Design the plate that carries three air cylinders at one end of a panel handling head. Datum: its top face, midway between the two tool cylinders; x points away from the head, y along the row.

The tool cylinders, 95 diameter, stand on top at y = ±170, each with four M5 threads on an 82.5 circle, two of them on the row's line. Under each hangs a guard ring with a 61.9 body and a 66 flange, 2.9 thick, which the cylinder must trap. A steadying cylinder, 60 diameter with a 12 rod, stands at x = 24, y = 0, with M5 threads at y = ±24.

Two bars 19 mm thick lie on top, centred at y = ±98.4. Each has M8 bolts coming down at x = -34 and +36. The head's beam ends at x = -56. The panel lies 58 below the datum. Customers screw M4 edge guides to the outer edge and both ends. Each tool pushes up with up to 90 N. Five a year.

The plate is 6061-T6 flat bar, 101.6 x 12.7 mm, cut to 457 mm. The width covers the 95 mm cylinders and stays 5 mm clear of the beam. The length leaves 11 mm beyond the outer cylinders.

Thickness comes from the threads. The four M8 bolts screw straight into the plate, and 12.7 mm gives them 1.6 diameters, so no nuts hang over the panel. For the tools' 90 N, acting 72 mm outside the bars, it is more than stiff enough.

Each tool has a 62 mm hole with a seat 67 wide and 3 deep on top. The guard ring drops in and the cylinder traps it, without screws of its own. The steadying cylinder has two 5.5 mm holes and a 14 mm hole for its rod.

A pocket underneath, 42 x 160 mm and 7 deep with 6 mm corners, takes out about 0.13 kg. Nine M4 holes in the outer edge and the ends wait for guides; they are drilled in a jig.

The part in CadQuery (millimetres):

```python
"""Right outrigger."""

import math
import cadquery as cq

BOTH = (-1, 1)
THREADS = {"M4": (4, 0.7, 3.3), "M8": (8, 1.25, 6.8)}
CLEAR = {"M5": 5.5}

M = 38.1
PLATE = 12.7
THICK = 19.05
RIGHT_X = 262
RIGHT_SPAN = 340
STEADY_X = 286
BOLT_CIRCLE = 82.5
PAD_ROOM = 62
STRIPPER_SEAT = (67, 3)
STEADY_ROD_D = 12
STEADY_SCREW_Y = 24
RIGHT_DECK = (101.6, 457)
CHEEK_X = 82
SPACER_W = 50.8
CHEEK_OFF = M + SPACER_W + THICK / 2               # from the beam's middle
CHEEK_BOLTS = (146, 216)
DECK_POCKET_DEPTH = 7
POCKET_R = 6
RIGHT_POCKETS = [((-22, 0), 42, 160)]              # underneath


def edge_holes(plate, deck, side, count):
    """Tapped holes for edge guides, along one edge and across both ends."""
    (width, length), inset = deck, 16
    major, pitch, core = THREADS["M4"]
    thread_depth = 8
    depth = thread_depth + math.ceil(3 * pitch)
    along = [(length / 2 - inset) * (2 * k / (count - 1) - 1) for k in range(count)]

    edge = cq.Plane((side * width / 2, 0, -PLATE / 2), (0, 1, 0), (side, 0, 0))
    plate = (
        plate.copyWorkplane(cq.Workplane(edge))
        .pushPoints([(y, 0) for y in along])
        .cboreHole(core, major, thread_depth, depth)
    )
    for t in BOTH:
        end = cq.Plane((0, t * length / 2, -PLATE / 2), (1, 0, 0), (0, t, 0))
        plate = (
            plate.copyWorkplane(cq.Workplane(end))
            .pushPoints([(s * (width / 2 - inset), 0) for s in BOTH])
            .cboreHole(core, major, thread_depth, depth)
        )
    return plate


deck = RIGHT_DECK
span = RIGHT_SPAN
pockets = RIGHT_POCKETS

plate = (
    cq.Workplane("XY")
    .rect(*deck)
    .extrude(-PLATE)
    .copyWorkplane(cq.Workplane("XY"))
    .pushPoints([(0, s * span / 2) for s in BOTH])
    .cboreHole(PAD_ROOM, *STRIPPER_SEAT)
)

for centre, length, width in pockets:
    pocket = (
        cq.Workplane("XY", origin=(*centre, -PLATE))
        .rect(length, width)
        .extrude(DECK_POCKET_DEPTH)
        .edges("|Z")
        .fillet(POCKET_R)
    )
    plate = plate.cut(pocket)

# cylinder mounts
for s in BOTH:
    plate = (
        plate.copyWorkplane(cq.Workplane("XY", origin=(0, s * span / 2, 0)))
        .polarArray(BOLT_CIRCLE / 2, 0, 360, 4)
        .hole(CLEAR["M5"], PLATE)
    )

# cheek bolts, steady screws and steady rod
plate = (
    plate.copyWorkplane(cq.Workplane("XY"))
    .pushPoints([(CHEEK_X + x - RIGHT_X, s * CHEEK_OFF) for x in CHEEK_BOLTS for s in BOTH])
    .hole(THREADS["M8"][0], PLATE)
    .copyWorkplane(cq.Workplane("XY"))
    .pushPoints([(STEADY_X - RIGHT_X, s * STEADY_SCREW_Y) for s in BOTH])
    .hole(CLEAR["M5"], PLATE)
    .copyWorkplane(cq.Workplane("XY"))
    .pushPoints([(STEADY_X - RIGHT_X, 0)])
    .hole(STEADY_ROD_D + 2, PLATE)
)

result = edge_holes(plate, deck, 1, 5)
```
